The frame of a pocket quadcopter, 113 by 57 mm, carries four folding arms, a battery and two boards; 200,000 a year. From the ground under its middle, nose toward −y, the arms' 3.98 mm eyes turn at x ±21.7, y ±42.2 and rest at z 5; a 70° key under each, centred on the arm's line, radius 2.8 to 4.8, z 2.4 to 5, must stop with the arm out sideways and 7° toward its own end of the body, and 95° (front) or 107° (rear) later, folded along the flank, against 10 N at 36.6 mm, and a 1.7 mm screw rises up each axis. The battery, 19.2 by 57.2 by 11 mm at y 4.5, enters from below and hooks outward at x ±12.5, y −8, z 9.5; boards lie at z 16.4, screwed at (5.2, −0.3), (±8.8, 46.6), (±7.3, 28.9), (−5.4, −17.3), (5.4, −36); 1 mm light panels stand at z 3.2 round both ends, and the rear arms' 11.4 mm housings fold to x ±15.3, y 6.2. The front arms' housings, of the same size, fold to x ±23.0, y −5.6. The battery's socket, 10.7 by 5.1 mm, reaches z 12.5 at y 28.9, where the board's pins enter it. The camera block is cemented to the frame by its flanges, whose backs lie at y −51.5, out to x ±7 and from z 8.5 up. Two lamp boards, 7 mm wide, 11 high and 1 thick, stand at x ±10.5, y −47.5, from z 3.4 up. The cover, its top at z 30 in the middle and 24.5 at the edge, takes the four hinge screws, and 1 mm pads keep the belly off the ground.

Posts, stops, battery bay and board bosses all stand along z, so one ABS moulding can hold them, with walls of about 1 mm, the tall ones drafted by 0.6°.

- The push puts 10 x 36.6 / 3.8 = 96 N on a key. It meets the stop over 2.0 x 2.4 mm, which gives 20 MPa. The stop ribs are 2.2 mm thick and run from the post's shoulder to the rim.
- The posts are 3.86 mm, 0.12 mm under the eye, and taper upward. The screw head sits in a well below.
- The bay measures 19.6 x 57.6 mm at its mouth, 0.2 mm clear a side. The hooks catch on bars from z 7.3 to 9.5. The flank is open below them, for the latches' arms and the user's fingers.
- A notch in each bay flank takes the rear arm's housing.
- Two tall walls beside the boards stiffen the narrow middle. Openings in them and in the bay's roof let air through.

The model, in CadQuery:

```python
"""Lower shell."""

import cadquery as cq
from math import cos, hypot, radians, sin, tan

ON = (True, True, False)
SIDES = (-1, 1)
WALL = 1
DRAFT = 0.6
BODY_L, BODY_W, BODY_H = 113, 57, 30
V_ANGLE, NOSE_R, CORNER_R = 26.5, 24, 9
V_APEX = BODY_L / 2 + NOSE_R * (1 / cos(radians(V_ANGLE)) - 1)
EAVES_Z = 24.5
NOSE_FULLNESS, TAIL_FULLNESS = 3, 4  # how late the crown falls toward each end
STRIP_T = 1.5
BELLY_Z, RIM_Z, RIM_INSET, BELLY_R = 1, 4.8, 0.5, 2
FLOOR_Z = BELLY_Z + WALL
POCKET_Y, BULKHEAD_X, TRAY_X = 36.5, 15.3, 9.5  # side pockets that take the folded arms
BAY_Y, BAY_L, BAY_W, BAY_Z = 4.5, 57.6, 19.6, 12.2
ROOF_VENT_YS, ROOF_VENT = (-8.5, 8.25, 19.95), (14.5, 10)
TIE_YS = (2.4, 14.1)  # ribs across the roof
ARCH_Y, ARCH_L, ARCH_H = 23, 15, 7  # arch in the bay's flanks
NOTCH_Y, NOTCH_L, NOTCH_Z = 6.8, 11.4, 5.4  # the folded rear arm's gear housing lies in it, and rests on the roof's edge
WALL_VENTS = [(-21, 21, 20), (6, 21, 20), (28.9, 13.4, 16.2)]  # y, length, sill: air for the boards, and room for the flight board's ears
CATCH_Y, CATCH_X, CATCH_Z, CATCH_H, CATCH_W = -8, 12.5, 9.5, 2.2, 5.6  # bars that hold the battery's latches
REST_X, REST_T, REST_ZS = 17.2, 1.3, (7.3, 10.6)  # the folded front arm's gear housing rests on it
SEAT_X, SEAT_DEPTH, SEAT_Z = 17, 4.2, 6.5  # ribs in which the diffusers stand
DIFFUSER_INSET, DIFFUSER_T, DIFFUSER_Z, DIFFUSER_TOP = 1.45, 1, 3.2, 23.2
BLOCK_FLANGE_X = 7
BLOCK_BACK_Y = -51.5
LENS_Z = 13.1
BLOCK_SEAT_W, BLOCK_SEAT_Z = 2.4, 15.5  # posts to which the block is cemented
HINGE_X, HINGE_Y, ARM_Z, SWEEP = 21.7, 42.2, 9.8, 7
FRONT_FOLD, REAR_FOLD = 95, 107  # the rear arm folds first and deeper, and the front arm closes outside it, level with the flank
CUFF_R = 4.8
KNUCKLE_TOP = 5.1
POST_D = 3.86
POST_TAPER = 0.18
SHOULDER_R = 2.6
POST_TOP, HEAD_SEAT_Z = ARM_Z + KNUCKLE_TOP - 1, 3.9
KEY_RADII, KEY_HALF, KEY_H, STOP_T = (2.8, 4.8), 35, 2.6, 2.2  # stop key under the knuckle, and the shell's stops: 10 N at the rotor press them with 20 MPa, and shear their roots with under 40
KEY_WAY_Z = ARM_Z - CUFF_R - KEY_H - 0.2
SPRING_L = 12
SPRING_ROOT = 2
PIN_PITCH = 2.54
PIN_COLUMNS = 4
PIN_Y = 24.4
PACK_SOCKET = (PIN_COLUMNS * PIN_PITCH + 0.5, 2 * PIN_PITCH, 7.1)
BOARD_Z = 16.4
HEADER_Y = BAY_Y + PIN_Y
HEADER_SCREWS = [(side * 7.3, HEADER_Y) for side in SIDES]  # one at each end of the battery's header
FLIGHT_SCREWS = [(5.2, -0.3), (-8.8, 46.6), (8.8, 46.6), *HEADER_SCREWS]
CAMERA_SCREWS = [(-5.4, -17.3), (5.4, -36)]
LAMP_W, LAMP_H, LAMP_T, LAMP_X, LAMP_Y, LAMP_Z = 7, 11, 1, 10.5, -47, 3.4
LONG_SCREW = (1.7, 14, 3.2)
SMALL_PILOT = 1.1
LONG_CLEAR = 1.9
CORNERS = {"front left": (-1, -1, FRONT_FOLD), "front right": (1, -1, FRONT_FOLD), "rear left": (-1, 1, REAR_FOLD), "rear right": (1, 1, REAR_FOLD)}
HINGES = [(sx * HINGE_X, sy * HINGE_Y) for sx, sy, _ in CORNERS.values()]


def polar(r, angle):
    return r * cos(radians(angle)), r * sin(radians(angle))


def heading(sx, sy, angle):
    """A direction at the front right corner, mirrored to the corner on the sides sx, sy."""
    return (-sy * angle if sx > 0 else 180 + sy * angle) % 360


def trapezoid(x, y, width, height, angle):
    """Corners of a trapezoid that stands at x, y; width is that of its longer side, and angle is at its foot."""
    lean = height / tan(radians(angle))
    foot, top = width / 2 + min(lean, 0), width / 2 - max(lean, 0)
    return [(x - foot, y), (x + foot, y), (x + top, y + height), (x - top, y + height)]


def drafted(points, length, width, z0, z1):
    """Upright ribs, thinner toward the top."""
    return cq.Workplane("XY", origin=(0, 0, z0)).pushPoints(points).rect(length, width).extrude(z1 - z0, taper=DRAFT)


def plan(inset):
    """The body's outline, so much inside the cover's."""
    half, apex = BODY_W / 2 - inset, V_APEX - inset / cos(radians(V_ANGLE))
    corner = apex - half * tan(radians(V_ANGLE))
    return (
        cq.Sketch()
        .polygon([(0, -apex), (half, -corner), (half, corner), (0, apex), (-half, corner), (-half, -corner), (0, -apex)])
        .vertices(">X or <X")
        .fillet(CORNER_R - inset)
        .reset()
        .vertices(">Y or <Y")
        .fillet(NOSE_R - inset)
        .reset()
    )


def body(inset, z0, z1):
    return cq.Workplane("XY", origin=(0, 0, z0)).placeSketch(plan(inset)).extrude(z1 - z0)


def band(outer, inner, z0, z1):
    """A wall that follows the body's outline."""
    return body(outer, z0, z1).cut(body(inner, z0, z1))


def diffuser_seat():
    return band(DIFFUSER_INSET - 0.05, DIFFUSER_INSET + DIFFUSER_T + 0.1, DIFFUSER_Z, DIFFUSER_TOP + 0.1)


def v_y(x, inset):
    """How far from the middle the V's straight flank lies at x."""
    return V_APEX - abs(x) * tan(radians(V_ANGLE)) - inset / cos(radians(V_ANGLE))


def crown_z(x, y):
    """Height of the cover's top: a parabola across, falling to the eaves at nose and tail."""
    end = V_APEX - hypot(x * tan(radians(V_ANGLE)), V_APEX - BODY_L / 2)
    along = 1 - (abs(y) / end) ** (NOSE_FULLNESS if y < 0 else TAIL_FULLNESS)
    return EAVES_Z + (BODY_H - EAVES_Z) * (1 - (2 * x / BODY_W) ** 2) * along


def crown(drop, reach=1):
    """All that lies under the cover's top, lowered by drop."""
    xs = [(BODY_W / 2 + reach) * i / 6 for i in range(-6, 7)]
    ys = [(BODY_L / 2 + reach) * j / 8 for j in range(-8, 9)]
    top = cq.Face.makeSplineApprox([[cq.Vector(x, y, crown_z(x, y) - drop) for x in xs] for y in ys], tol=0.01)
    return cq.Solid.extrudeLinear(top, cq.Vector(0, 0, -40))


def pair(right):
    return right.mirror("YZ", union=True)


def dishes(depth, top):
    """The nose and tail plates, so far inside their outer face."""
    return (
        body(RIM_INSET + depth, BELLY_Z + depth, top)
        .faces("<Z")
        .edges()
        .fillet(BELLY_R - depth)
        .cut(cq.Workplane("XY").box(BODY_W + 2, 2 * (POCKET_Y + depth), BODY_H, centered=ON))
    )


def bay(grow):
    """The battery's room, grown all round; it is open below."""
    outline = cq.Sketch().rect(BAY_W + 2 * grow, BAY_L + 2 * grow).vertices().fillet(0.8 + grow).reset()
    return cq.Workplane("XY", origin=(0, BAY_Y, BELLY_Z)).placeSketch(outline).extrude(BAY_Z + grow - BELLY_Z, taper=DRAFT)


def latch_room(grow, top):
    return drafted([(0, CATCH_Y)], 2 * (CATCH_X + grow) + 0.16, CATCH_W + 2 * grow, BELLY_Z, top)


def notches():
    """In the bay's flanks, for the rear arms' gear housings."""
    return pair(
        cq.Workplane("YZ", origin=(TRAY_X - WALL / 4, 0, 0))
        .polyline(trapezoid(NOTCH_Y, NOTCH_Z, NOTCH_L, BOARD_Z - NOTCH_Z, 97))
        .close()
        .extrude(3 * WALL)
    )


def arm_rests():
    """A bracket behind each catch bar takes a squeeze on the folded front arm."""
    (low, high), root = REST_ZS, BAY_W / 2 + WALL / 3
    y = CATCH_Y + CATCH_W / 2 + 0.05 + REST_T / 2
    return pair(
        cq.Workplane("XZ", origin=(0, y, 0))
        .polyline([(root, BELLY_Z), (CATCH_X + WALL + 0.15, BELLY_Z), (CATCH_X + WALL + 0.3, low - 3), (REST_X, low), (REST_X - 0.05, high), (root, high)])
        .close()
        .extrude(REST_T, both=True)
        .intersect(drafted([(0, y)], 3 * REST_X, REST_T, BELLY_Z, high + 1))
    )


def tray_walls():
    """Two walls up to the cover: along the boards, and across the ends of the arms' pockets."""
    lean = (BODY_H - 2 - BELLY_Z) * tan(radians(DRAFT))
    x0, x1, y0, y1 = TRAY_X - WALL - lean, TRAY_X + lean, POCKET_Y - 0.1, POCKET_Y + WALL + 2 * lean - 0.1
    ends = [((x0 + BULKHEAD_X) / 2, side * (y0 + y1) / 2) for side in SIDES]
    walls = (
        drafted([((x0 + x1) / 2, 0)], x1 - x0, 2 * y1, BELLY_Z, BODY_H)
        .union(drafted(ends, BULKHEAD_X - x0, y1 - y0, BELLY_Z, BODY_H))
        .intersect(crown(STRIP_T + 0.15))
    )
    for y, length, sill in WALL_VENTS:
        walls = walls.cut(cq.Workplane("YZ").polyline(trapezoid(y, sill, length, BODY_H - sill, 100)).close().extrude(BULKHEAD_X))
    return pair(walls)


def arches():
    """Through the bay's flanks: one for air, and one under the catch bars for the latches' arms and the fingers."""
    start, end = CATCH_Y - SPRING_L - SPRING_ROOT - 0.4, CATCH_Y + CATCH_W / 2 + 0.02
    air = (
        cq.Workplane("YZ")
        .polyline(trapezoid(ARCH_Y, BELLY_Z, ARCH_L, ARCH_H, 75))
        .close()
        .extrude(BODY_W, both=True)
        .edges("|X and >Z")
        .fillet(1.5)
    )
    latches = (
        cq.Workplane("YZ")
        .polyline([(start - 0.5, BELLY_Z), (end + 0.1, BELLY_Z), (end, CATCH_Z - CATCH_H), (start, CATCH_Z - CATCH_H)])
        .close()
        .extrude(BODY_W, both=True)
    )
    return air.union(latches)


def hinge_post():
    shoulder = cq.Solid.makeCone(SHOULDER_R + 0.05, SHOULDER_R, ARM_Z - CUFF_R - BELLY_Z, cq.Vector(0, 0, BELLY_Z))
    post = cq.Solid.makeCone(POST_D / 2, (POST_D - POST_TAPER) / 2, POST_TOP - RIM_Z, cq.Vector(0, 0, RIM_Z))
    return cq.Workplane(obj=post).edges(">Z").chamfer(0.3).union(shoulder)


def key_ends(fold):
    """The directions of the key's two faces: the one that leads when the arm is open, and the other when it is folded."""
    return -SWEEP - KEY_HALF, fold - SWEEP + KEY_HALF


def stop_ribs(sx, sy, fold):
    """Each stands square to the key's path, and runs from the post's shoulder to the rim."""
    first, second = [
        cq.Workplane("XY")
        .box(2 * KEY_RADII[1], STOP_T, RIM_Z - BELLY_Z, centered=(False, True, False))
        .translate((0, -sx * sy * side * STOP_T / 2, BELLY_Z))
        .rotate((0, 0, 0), (0, 0, 1), heading(sx, sy, angle))
        .translate((sx * HINGE_X, sy * HINGE_Y, 0))
        for angle, side in zip(key_ends(fold), SIDES)
    ]
    return first.union(second)


def key_way(sx, sy, fold):
    """Between its two stops, the rim is lowered for each arm's key."""
    start = heading(sx, sy, key_ends(fold)[sx * sy > 0])
    return sector(
        cq.Workplane("XY", origin=(sx * HINGE_X, sy * HINGE_Y, KEY_WAY_Z)),
        SHOULDER_R + 0.1, 2 * KEY_RADII[1], start, start + fold + 2 * KEY_HALF,
    ).extrude(KEY_H + 0.2)


def sector(plane, r0, r1, a0, a1):
    middle = (a0 + a1) / 2
    return (
        plane.moveTo(*polar(r0, a0))
        .threePointArc(polar(r0, middle), polar(r0, a1))
        .lineTo(*polar(r1, a1))
        .threePointArc(polar(r1, middle), polar(r1, a0))
        .close()
    )


lamp_posts = [(side * (LAMP_X + end * (LAMP_W / 2 + 0.2)), LAMP_Y - LAMP_T / 2) for side in SIDES for end in SIDES]
seats = [(sx * SEAT_X, sy * v_y(SEAT_X, SEAT_DEPTH / 2)) for sx in SIDES for sy in SIDES] + [(0, BODY_L / 2 - SEAT_DEPTH / 2)]
flange_ribs = [(side * (BLOCK_FLANGE_X - 0.4), BLOCK_BACK_Y + 0.05 + 3.6 / 2) for side in SIDES]
block_seats = [(side * (BLOCK_FLANGE_X + 0.4 - BLOCK_SEAT_W / 2), BLOCK_BACK_Y - 0.05 + (WALL + 0.4) / 2) for side in SIDES]
ribs = (
    drafted(seats, WALL + 0.1, SEAT_DEPTH, BELLY_Z, SEAT_Z)
    # behind the camera block's flanges
    .union(drafted(flange_ribs, WALL + 0.2, 3.6, BELLY_Z, LENS_Z - 2))
    .union(drafted(block_seats, BLOCK_SEAT_W, WALL + 0.4, BELLY_Z, BLOCK_SEAT_Z))
    # grooved posts for the lamp boards
    .union(drafted(lamp_posts, 1.7, LAMP_T + 2 * WALL + 0.2, BELLY_Z, LAMP_Z + 3))
    .cut(
        cq.Workplane("XY", origin=(0, 0, LAMP_Z))
        .pushPoints([(side * LAMP_X, LAMP_Y - LAMP_T / 2) for side in SIDES])
        .rect(LAMP_W + 0.2, LAMP_T + 0.1)
        .extrude(LAMP_H)
    )
    .cut(diffuser_seat())
    .cut(band(-1, DIFFUSER_INSET, RIM_Z - 0.1, BODY_H))
)
for sx, sy, fold in CORNERS.values():
    ribs = ribs.union(stop_ribs(sx, sy, fold))
ribs = ribs.intersect(dishes(WALL / 2, BODY_H))

shell = dishes(0, RIM_Z).cut(dishes(WALL, RIM_Z + 1))
for sx, sy, fold in CORNERS.values():
    shell = shell.cut(key_way(sx, sy, fold))
shell = (
    shell.union(cq.Workplane("XY").box(2 * TRAY_X, 2 * POCKET_Y + 2, WALL, centered=ON).translate((0, 0, BELLY_Z)))
    .cut(cq.Workplane("XY").box(2 * TRAY_X, 2 * POCKET_Y + 4, RIM_Z, centered=ON).translate((0, 0, FLOOR_Z)))
    .union(bay(WALL))
    .union(latch_room(WALL, CATCH_Z))
    .cut(notches())
    .union(tray_walls())
    .union(arm_rests())
)
for x, y in HINGES:
    shell = shell.union(hinge_post().translate((x, y, 0)))
shell = shell.union(ribs)

# bosses for the boards
boss_h = BOARD_Z - FLOOR_Z + 0.3
boss_r = SMALL_PILOT / 2 + WALL
for x, y in FLIGHT_SCREWS + CAMERA_SCREWS:
    shell = shell.union(cq.Solid.makeCone(boss_r + boss_h * tan(radians(DRAFT)), boss_r, boss_h, cq.Vector(x, y, BOARD_Z - boss_h)))

# ribs that tie the walls together, and bosses to them
tie_top, tie_foot = BOARD_Z - 0.2, FLOOR_Z - 0.2
spread = 2 * (tie_top - tie_foot) * tan(radians(DRAFT))
camera_x, camera_y = CAMERA_SCREWS[-1]
camera_tie = TRAY_X - WALL / 2 - camera_x
shell = (
    shell.union(drafted([(0, y) for y in TIE_YS], 2 * TRAY_X - WALL + spread, WALL + spread, tie_foot, tie_top))
    .union(drafted([(camera_x + camera_tie / 2, camera_y)], camera_tie + spread, WALL + spread, tie_foot, tie_top))
    .union(drafted([(side * (TRAY_X - 1.3), HEADER_Y) for side in SIDES], 1.6 + spread, 2.6 + spread, tie_foot, tie_top))
    .cut(bay(0))
    .cut(latch_room(0, BAY_Z))
    .cut(arches())
)

roof = cq.Workplane("XY", origin=(0, 0, BAY_Z))
shell = (
    shell.cut(roof.pushPoints([(0, y) for y in ROOF_VENT_YS]).rect(*ROOF_VENT).extrude(WALL).edges("|Z").fillet(1.5))
    .cut(roof.pushPoints([(0, HEADER_Y)]).rect(PACK_SOCKET[0] + 0.7, PACK_SOCKET[1] + 0.7).extrude(WALL).edges("|Z").fillet(0.4))
    .cut(
        cq.Workplane("XY", origin=(0, 0, BOARD_Z - 3.8))
        .pushPoints(FLIGHT_SCREWS + CAMERA_SCREWS)
        .circle(SMALL_PILOT / 2)
        .extrude(3.8)
    )
    .cut(
        cq.Workplane("XY", origin=(0, 0, BELLY_Z))
        .pushPoints(HINGES)
        .circle(LONG_SCREW[2] / 2 + 0.1)
        .extrude(HEAD_SEAT_Z - BELLY_Z)
    )
)
for x, y in HINGES:
    shell = shell.cut(cq.Solid.makeCone(LONG_CLEAR / 2 + 0.1, LONG_CLEAR / 2 - 0.03, POST_TOP - BELLY_Z, cq.Vector(x, y, BELLY_Z)))

result = shell
```
